- 60,000 a year, for a robot's suction cup. The part joins a soft polyurethane cup to the gripper's port and passes the vacuum.
- Datum: floor of the cup's port, heights upward along the axis.
- Cup: moulded in place round this part from 0 to 7.9 mm. Its neck is ⌀19 at the top and needs 3 mm of wall round anything buried. The mould shuts at 7.9 mm in a round seat for ⌀18.8.
- Gripper port: G1/4 parallel, 10 mm deep, spot face ⌀20, no more than 20 mm above the datum.
- Bonded seal at the spot face: ⌀16.8 outside, steel ring ⌀15.2 inside and 1.4 mm thick, centring web ⌀11.45 inside. It must stay captive.
- Loads: 106 N pull; 26 N sideways, 4.1 mm below the datum; 5 N·m from an ordinary spanner.
- Mass up to 25 g. Indoors, 0 to 50 °C.

In brass this shape would weigh 26 g, over the limit, and cutting 60,000 threads a year costs money. Die-cast zinc weighs about 21 g and comes with its thread and 17 mm hexagon formed.

The die parts along the axis. Two flats on the stud, 11.2 mm apart, keep the parting line below the thread's root. Flange, shoulder and nose are turned afterwards, because the mould and the seal need true faces.

Inside the cup, a 13 mm collar leaves a little over 3 mm of elastomer round it. Its flats stop the cup turning, and its rounded rim can't cut. The 7.5 mm stem round the 4 mm bore sees 26 × 12 / 38 = 8 MPa in bending and 3 MPa from the pull.

Above the shoulder, a relief 11 mm across and 2 mm wide catches the seal's web. At 5 N·m tension and twist together put about 41 MPa on that section, far below zinc's yield.

The part in CadQuery (millimetres):

```python
"""Fitting, upright on the bore's axis. Heights start at the cup's lip plane: the brief's datum, the floor of the port, is at FLOOR_Z."""

import math
import cadquery as cq

FLOOR_Z = 7.6
NECK_D = 19
NECK_TOP = 15.5
HEIGHT = 32
BORE_D = 4
BORE_CHAMFER = 0.3  # the stud's end has one too, which takes the drill's burr
FLANGE_D = 18.8  # turned to h7: the cup's mould shuts on it
FLANGE_T = 0.7
HEX_AF = 17  # a common spanner size
HEX_CORNER_D = 18.4
HEX_CHAMFER_ANGLE = 30
SHOULDER_D = 16.6
STUD_LENGTH = 8
STUD_END_D = 11
STUD_CHAMFER = 0.7
THREAD_TOLERANCE = 0.25  # ISO 228-1 G1/4 B: the thread is cast to the middle of its class and left as cast
THREAD_D = 13.157 - THREAD_TOLERANCE / 2
THREAD_ROOT_D = 11.445 - THREAD_TOLERANCE / 2
THREAD_PITCH = 1.337
THREAD_ANGLE = 55  # the rounded crests and roots are drawn flat
THREAD_FLATS = 11.2  # keep the die's parting line below the thread's root
FLAT_DRAFT = 1  # on the stud's flats and end
RELIEF_D = 11  # centres the seal's web
RELIEF_WIDTH = 2
RELIEF_RAMP = 0.7
NOSE_D = 5.6
NOSE_LENGTH = 2
COLLAR_D = 13  # leaves 3.1 of elastomer round it at the skirt's root
COLLAR_T = 2
COLLAR_FLATS = 11.5  # key the cup against turning
COLLAR_CORNER = 3  # at the ends of the flats
COLLAR_ROUND = 0.9  # on both edges of the rim, all round
STEM_D = 7.5
CAST_FILLET = 0.5
CAST_DRAFT = 2


def tan(degrees):
    return math.tan(math.radians(degrees))


COLLAR_Z = FLOOR_Z + NOSE_LENGTH
COLLAR_TOP = COLLAR_Z + COLLAR_T
HEX_Z = NECK_TOP + FLANGE_T
SHOULDER_Z = HEIGHT - STUD_LENGTH
HEX_CHAMFER = (HEX_CORNER_D - SHOULDER_D) / 2 * tan(HEX_CHAMFER_ANGLE)
THREAD_Z = SHOULDER_Z + RELIEF_WIDTH
THREAD_ROOT_WIDTH = THREAD_PITCH / 6


def collar():
    """The drafted disc buried in the neck, with two flats and no edge that could cut the elastomer."""
    rise = COLLAR_D / 2 * tan(CAST_DRAFT)
    return (
        cq.Workplane("XZ")
        .polyline([(0, COLLAR_Z - rise), (COLLAR_D / 2, COLLAR_Z), (COLLAR_D / 2, COLLAR_TOP), (0, COLLAR_TOP + rise)])
        .close()
        .revolve(360, (0, 0, 0), (0, 1, 0))
        .intersect(cq.Workplane("XY").rect(NECK_D, COLLAR_FLATS).extrude(NECK_TOP))
        .edges("|Z")
        .filter(lambda e: abs(e.Center().y) > STEM_D / 2)
        .fillet(COLLAR_CORNER)
        .faces("%CONE")
        .edges("not %LINE")
        .fillet(COLLAR_ROUND)
    )


def anchor():
    """Nose, collar, stem and flange: the end of the fitting that the cup is moulded round and bonded to."""
    draft = tan(CAST_DRAFT)
    return (
        cq.Workplane("XZ")
        .polyline(
            [
                (0, FLOOR_Z),
                (NOSE_D / 2, FLOOR_Z),
                (NOSE_D / 2, COLLAR_Z),
                (STEM_D / 2, COLLAR_Z),
                (STEM_D / 2, NECK_TOP - (FLANGE_D - STEM_D) / 2 * draft),
                (FLANGE_D / 2, NECK_TOP),
                (FLANGE_D / 2, HEX_Z),
                (0, HEX_Z + FLANGE_D / 2 * draft),
            ]
        )
        .close()
        .revolve(360, (0, 0, 0), (0, 1, 0))
        .union(collar())
        .edges("%CIRCLE")
        .filter(lambda e: FLOOR_Z + CAST_FILLET < e.Center().z < NECK_TOP)
        .filter(lambda e: e.IsClosed() and e.radius() < COLLAR_FLATS / 2)
        .fillet(CAST_FILLET)
    )


def thread_flats():
    """What the two flats take off the stud; each falls away from the parting line by its draft."""
    ridge, half = THREAD_FLATS / 2, THREAD_D / 2
    eave = ridge - half * tan(FLAT_DRAFT)
    return (
        cq.Workplane("XY", origin=(0, 0, THREAD_Z))
        .polyline([(ridge, 0), (eave, -half), (THREAD_D, -half), (THREAD_D, half), (eave, half)])
        .close()
        .extrude(STUD_LENGTH)
        .mirror("YZ", union=True)
    )


def thread_groove():
    """One right-handed turn of the thread's groove."""
    root_r, top_r = THREAD_ROOT_D / 2, THREAD_D / 2 + THREAD_ROOT_WIDTH / 2
    root = THREAD_ROOT_WIDTH / 2
    top = root + (top_r - root_r) * tan(THREAD_ANGLE / 2)
    helix = cq.Wire.makeHelix(THREAD_PITCH, THREAD_PITCH, root_r)
    return (
        cq.Workplane("XZ")
        .polyline([(root_r, -root), (top_r, -top), (top_r, top), (root_r, root)])
        .close()
        .sweep(helix, isFrenet=True)
    )


def fitting_body():
    """The finished outside of the fitting, without its bore."""
    groove = thread_groove()
    turns = math.ceil((HEIGHT - THREAD_Z) / THREAD_PITCH)

    # Body, relief and stud
    body = (
        cq.Workplane("XZ")
        .polyline(
            [
                (0, HEX_Z),
                (HEX_CORNER_D / 2, HEX_Z),
                (HEX_CORNER_D / 2, SHOULDER_Z - HEX_CHAMFER),
                (SHOULDER_D / 2, SHOULDER_Z),
                (RELIEF_D / 2, SHOULDER_Z),
                (RELIEF_D / 2, THREAD_Z),
                (THREAD_D / 2, THREAD_Z + RELIEF_RAMP),
                (THREAD_D / 2, HEIGHT - STUD_CHAMFER),
                (STUD_END_D / 2, HEIGHT - STUD_END_D / 2 * tan(FLAT_DRAFT)),
                (0, HEIGHT),
            ]
        )
        .close()
        .revolve(360, (0, 0, 0), (0, 1, 0))
    )

    # Spanner flats
    body = body.intersect(
        cq.Workplane("XY", origin=(0, 0, HEX_Z)).polygon(6, HEX_AF / math.cos(math.pi / 6)).extrude(HEIGHT)
    )

    # Cast G1/4 thread, with a flat on each side
    body = body.cut(thread_flats())
    for turn in range(turns + 1):
        body = body.cut(groove.translate((0, 0, HEIGHT - turn * THREAD_PITCH)))

    return body.union(anchor())


bore = cq.Workplane("XY").circle(BORE_D / 2).extrude(2 * HEIGHT)  # vacuum passage

result = (
    fitting_body()
    .cut(bore)
    .edges("%CIRCLE")
    .filter(lambda e: math.isclose(e.radius(), BORE_D / 2, abs_tol=1e-5))
    .chamfer(BORE_CHAMFER)
)
```
